We need the middle section of a servo case. It surrounds a plastic frame of 38.2 x 18.7 mm with 0.9 mm corners, and sits between two covers of 40 x 20.5 mm with 1.5 mm corners. Its outside should be flush with theirs.

Take the lower cover's face as zero; the upper cover's face is at 19.5 mm. The frame, not this piece, takes the clamping force of the case screws. In each cover face a rubber ring, 0.35 mm wide and 0.8 high, lies round the frame's outline in a groove 0.58 deep, and must be squeezed all round.

A motor inside gives off 3 W through a filler at one end wall, and this piece has to spread that heat to the air. It sees splashes and handling. Yearly need: 200,000.

The section is the same all the way up and has to conduct heat, which points to an aluminium tube. It is extruded in 6063, drawn to its thin wall, sawn and faced.

Between the frame and the flush outside there is 0.9 mm a side. I use 0.8 for the wall and leave 0.1 to slide over the frame. The outer corners are 1.5 mm and the inner ones 1.0, the frame's 0.9 plus the gap, which keeps at least 0.15 of the ring covered all round. An even wall would make the inner corners 0.7 mm, and these would fail the seal: the wall would cover only 0.13 mm of the ring's width there, and with the tube 0.1 off centre both ways it would miss the ring at one corner by about 0.02.

The length is 19.4 mm, which leaves 0.05 at each end, so the screws clamp the frame and never this piece. Each ring is then squeezed from 0.8 to 0.63 mm, about 21%, wherever the wall covers it. The ends are faced because they are the sealing surfaces. Only their outer edges get a chamfer, of 0.1 mm, so the full inner edge bears on the ring. The surface is anodised red.

The model, in FreeCAD:

```python
"""Shell. Origin: the middle of its lower end, 0.05 above the lower cover's face."""

import FreeCAD as App
import Part
from FreeCAD import Vector

case_l, case_w, case_r = 40, 20.5, 1.5
shell_z, shell_top = 7, 26.5                # the covers' faces toward the shell, from the underside of the whole case
seam = 0.05                                 # at each end of the shell: the screws clamp the frame, the gaskets hold the shell
shell_h = shell_top - shell_z - 2 * seam
shell_wall, shell_chamfer = 0.8, 0.1
shell_inner_r = 1                           # the frame's 0.9 and the gap of 0.1: the ends cover the gaskets at the corners too


def rounded_box(length, width, height, radius):
    box = Part.makeBox(length, width, height, Vector(-length / 2, -width / 2, 0))
    return box.makeFillet(radius, [e for e in box.Edges if e.BoundBox.ZLength > height / 2])


outer = rounded_box(case_l, case_w, shell_h, case_r)
end_edges = [e for e in outer.Edges if e.BoundBox.ZLength < shell_h / 2]
outer = outer.makeChamfer(shell_chamfer, end_edges)
inner = rounded_box(case_l - 2 * shell_wall, case_w - 2 * shell_wall, shell_h, shell_inner_r)
shell = outer.cut(inner)

result = shell
Part.show(result)
```
